The front cap closes a 42 mm stepper whose shaft is a ball screw, and holds one of its thrust bearings. Depths are from the mounting face, toward the rear.

In front: a bracket with a 22 mm bore and four M3 screws on a 31 square, entering 3.6. Behind, at 8.5: the stator, 42 square, with a 25 mm bore; four tie screws on the same 31 square come from that side and enter 3.9. The winding's ends stand 5.4 proud of the stator, between 14.2 and 18.4 from the axis across the flats of an octagon. The rotor starts at 10.5.

The bearing is 17 x 6, from 3.5, and may lie 0.75 either way. A ring with an M17 x 0.75 thread presses on it from the front. Thrust is 525 N. The rotor's air gap is 0.06, so bearing and stator must be concentric. 2,000 a year here, and more in our other motors.

Other motors share this cap, so a die pays. I cast it in A380 as a cup 8.5 deep, with 1 degree of draft outside and 3 inside, and turn only what locates.

The room for the winding is an octagon 5.7 deep, which leaves a floor of 2.8. In its middle stands a hub with a spigot of 24.98 that enters the stator's bore by 1. Spigot and bearing seat are turned in one chucking, because any error between them eats into the 0.06 air gap. The pilot, 21.99 x 2, and the thread follow in a second.

The 17 bore runs right through. Its thread stops at 2.3, 1.2 ahead of the bearing, so the seat carries on and the ring can follow the bearing wherever it lies. The four M3 holes are tapped through and serve both sets of screws. Painted black outside the fits.

The model, in CadQuery:

```python
"""Front cap."""

from math import cos, pi, radians, sin, tan
import cadquery as cq

EDGE, LEAD_IN, BLEND = 0.3, 0.5, 0.8
MOTOR_W, MOTOR_HOLES, PILOT_D, PILOT_H = 42, 31, 22, 2
FRONT_L = 8.5
CAP_CORNER = 4.3
CAP_R = 1
CAP_DRAFT = 1
FIT, CLOSE_FIT = 0.01, 0.02  # play of the pilot in the bracket; of the spigot in the stator
FRONT_DEPTH = 5.7
CAP_ROOM = 18.8
CAP_ROOM_R = 1.5
CORE_DRAFT = 3
HUB_D = 26
SPIGOT_H = 1
STATOR_BORE = 25
POLES = 8
MOTOR_BEARING = dict(bore=6, outside=17, width=6, split=9.9)  # 706A, a pair face to face: each may take 720 N along the axis


def corners(x, y):
    return [(a * x / 2, b * y / 2) for a, b in ((-1, -1), (1, -1), (1, 1), (-1, 1))]


MOTOR_SPOTS = corners(MOTOR_HOLES, MOTOR_HOLES)


def octagon(apothem):
    return cq.Sketch().regularPolygon(apothem / cos(pi / POLES), POLES, angle=180 / POLES)


def cap_outline(z, skew=0):
    """The cap's rounded outline; a skew turns all but the sides next to -x a trace, so that they loft as freeform faces."""
    w, c = MOTOR_W / 2, MOTOR_W / 2 - CAP_CORNER
    wire = cq.Wire.makePolygon(
        [cq.Vector(x, y, z) for x, y in (
            (-c, -w), (c + skew, -w - skew), (w + skew, -c - skew), (w, c),
            (c, w + skew), (-c, w), (-w, c), (-w, -c))],
        close=True,
    )
    return wire.fillet2D(CAP_R, wire.Vertices())


def cap_shell(length, depth):
    """A cap's cup, closed at z = 0: room for the coil ends, and a hub whose spigot enters the stator's bore."""
    floor = length - depth
    base = cap_outline(0).offset2D(-length * tan(radians(CAP_DRAFT)), "intersection")[0]
    shell = (
        cq.Workplane(obj=cq.Solid.makeLoft([cap_outline(length, skew=1e-4), base]))
        .edges()
        .filter(lambda e: abs(e.Center().z) < 0.01)
        .chamfer(LEAD_IN)
    )
    room = (
        cq.Workplane("XY", origin=(0, 0, length))
        .placeSketch(octagon(CAP_ROOM).vertices().fillet(CAP_ROOM_R).reset())
        .extrude(-depth, taper=CORE_DRAFT)
    )
    spigot, root = (STATOR_BORE - CLOSE_FIT) / 2, HUB_D / 2 + depth * sin(radians(CORE_DRAFT))
    hub = (
        cq.Workplane("XZ")
        .polyline([(0, floor), (root, floor), (HUB_D / 2, length), (spigot, length), (spigot, length + SPIGOT_H - EDGE),
                   (spigot - EDGE, length + SPIGOT_H), (0, length + SPIGOT_H)])
        .close()
        .revolve(360, (0, 0, 0), (0, 1, 0))
    )
    return (
        shell.cut(room)
        .union(hub)
        .edges()
        .filter(lambda e: abs(e.Center().z - floor) < 0.01)
        .fillet(BLEND)
    )


shell = cap_shell(FRONT_L, FRONT_DEPTH)
seat, top = MOTOR_BEARING["outside"] / 2, FRONT_L + SPIGOT_H
pilot = cq.Workplane("XY").circle((PILOT_D - FIT) / 2).extrude(-PILOT_H)
# the preload ring's thread runs out in the bearing seat
bore = (
    cq.Workplane("XZ")
    .polyline([(0, -PILOT_H), (seat, -PILOT_H), (seat, top - EDGE), (seat + EDGE, top), (0, top)])
    .close()
    .revolve(360, (0, 0, 0), (0, 1, 0))
)
cap = shell.union(pilot).faces("<Z").edges().chamfer(EDGE).cut(bore)

result = (
    cap.copyWorkplane(cq.Workplane("XY", origin=(0, 0, top)))
    .pushPoints(MOTOR_SPOTS)
    .hole(3)
)
```
